- Two of these close round the rear of a nine-way signal plug, shield its wires and hold its lead. 100,000 a year.
- Datum: the plug's rear face and axis.
- Plug: 13.9 mm square, with a rim at the rear 15.1 mm square and 1.2 mm thick.
- The plug's latch has a thumb end that comes back to 4.5 mm ahead of the datum; it must stay free to press.
- Lead: 4 mm jacket, arrives on the axis from behind. Its four thin cores and its braid fan out to five of the nine contacts.
- A pull on the lead must not reach the contacts.
- Closed by hand at the bench with a screwdriver; can be reopened.
- Dry cable duct, room temperature.

One mould should serve for both halves. So each half has a through hole with a head pocket on one side and a pilot hole on the other, both 4.1 mm off the axis. Turned over, a second half matches the first, and two 2.2 mm tapping screws go in from opposite sides.

PA6 is tough enough for such screws to be undone again. The half is 20 mm long and 17.6 wide, and every hollow opens toward the split or straight away from it, so the mould needs no slide.

A groove behind a 1.1 mm lip takes the plug's rim and locks it lengthwise. The lip ends about 2 mm short of the latch's thumb end. Behind the plug the room narrows to a neck, where the cores gather.

There a saddle of 3.6 mm squeezes the 4 mm jacket by a tenth. The screws stand right beside it, so their force goes into the grip, and the lead's pull goes into the shell.

The model, in CadQuery:

```python
"""Back shell half. x runs along the plug's axis toward its nose, with the plug's rear face at x = -2.45; z = 0 is the split."""

import cadquery as cq

CLEAR = {2: 2.4, 2.5: 2.9, 3: 3.4}
MOULD_DRAFT = 1
SIGNAL_D = 4
SIGNAL_PITCH = 4.14
PLUG_RIM = 0.6
PLUG_RIM_T = 1.2
SIGNAL_PLUG_W = 3 * SIGNAL_PITCH + 1.5
SHELL_W, SHELL_H, SHELL_L, SHELL_HEAD, SHELL_NECK, SHELL_NECK_H, SHELL_LIP = 17.6, 8.9, 20, 5.5, 7.5, 4.5, 1.2
SHELL_SCREW, SHELL_POCKET, SHELL_PILOT = (4.1, 3.5), 2.4, 1.7


def shell_room():
    """What one half of the back shell leaves free toward the split: plug, wires, lead and screw holes. Its mouth is at x = 0."""
    body, rim, groove = SIGNAL_PLUG_W / 2 + 0.1, SIGNAL_PLUG_W / 2 + PLUG_RIM + 0.1, SHELL_LIP + PLUG_RIM_T + 0.1
    room = cq.Workplane("XY").rect(2 * SHELL_LIP + 1, 2 * body + 0.2).extrude(body, taper=MOULD_DRAFT)
    room = room.union(
        cq.Workplane("XY")
        .center(-(SHELL_LIP + groove) / 2, 0)
        .rect(groove - SHELL_LIP + 0.2, 2 * rim + 0.2)
        .extrude(rim, taper=MOULD_DRAFT - 0.2)
    )
    sides = cq.Workplane("XY").rect(2 * SHELL_L, 2 * body - 0.4).extrude(rim, taper=MOULD_DRAFT)
    room = room.union(
        cq.Workplane("XZ")
        .polyline([
            (-groove + 0.5, 0),
            (-groove + 0.5, body - 0.3),
            (-SHELL_HEAD + 0.5, body - 0.3),
            (SHELL_NECK - SHELL_L + 0.5, SHELL_NECK_H - 1.8),
            (SHELL_NECK - SHELL_L + 0.4, 0),
        ])
        .close()
        .extrude(body, both=True)
        .intersect(sides)
    )
    # the saddle squeezes the jacket by a tenth
    room = room.union(
        cq.Workplane("YZ").workplane(offset=-SHELL_L - 1).circle(0.9 * SIGNAL_D / 2).extrude(SHELL_NECK + 2)
    )
    for side, d, depth in ((1, CLEAR[2], SHELL_NECK_H - SHELL_POCKET), (-1, SHELL_PILOT, SHELL_NECK_H)):
        room = room.union(
            cq.Workplane("XY")
            .moveTo(SHELL_SCREW[1] - SHELL_L, side * SHELL_SCREW[0])
            .circle(d / 2)
            .extrude(depth)
        )
    return room


outline = cq.Sketch().rect(SHELL_L, SHELL_W).vertices().fillet(0.6)
shell = (
    cq.Workplane("XY", origin=(-SHELL_L / 2, 0, 0))
    .placeSketch(outline)
    .extrude(SHELL_H, taper=MOULD_DRAFT)
)
shell = shell.cut(
    cq.Workplane("XZ")
    .polyline([
        (-SHELL_HEAD, SHELL_H),
        (SHELL_NECK - SHELL_L, SHELL_NECK_H),
        (-SHELL_L, SHELL_NECK_H),
        (-SHELL_L, SHELL_H),
    ])
    .close()
    .extrude(SHELL_W, both=True)
)
# each half takes one screw's head and the other's thread
shell = shell.cut(
    cq.Workplane("XY")
    .workplane(offset=SHELL_NECK_H)
    .moveTo(SHELL_SCREW[1] - SHELL_L, SHELL_SCREW[0])
    .circle(2.25)
    .extrude(-SHELL_POCKET)
)
shell = shell.cut(shell_room())

result = shell
```
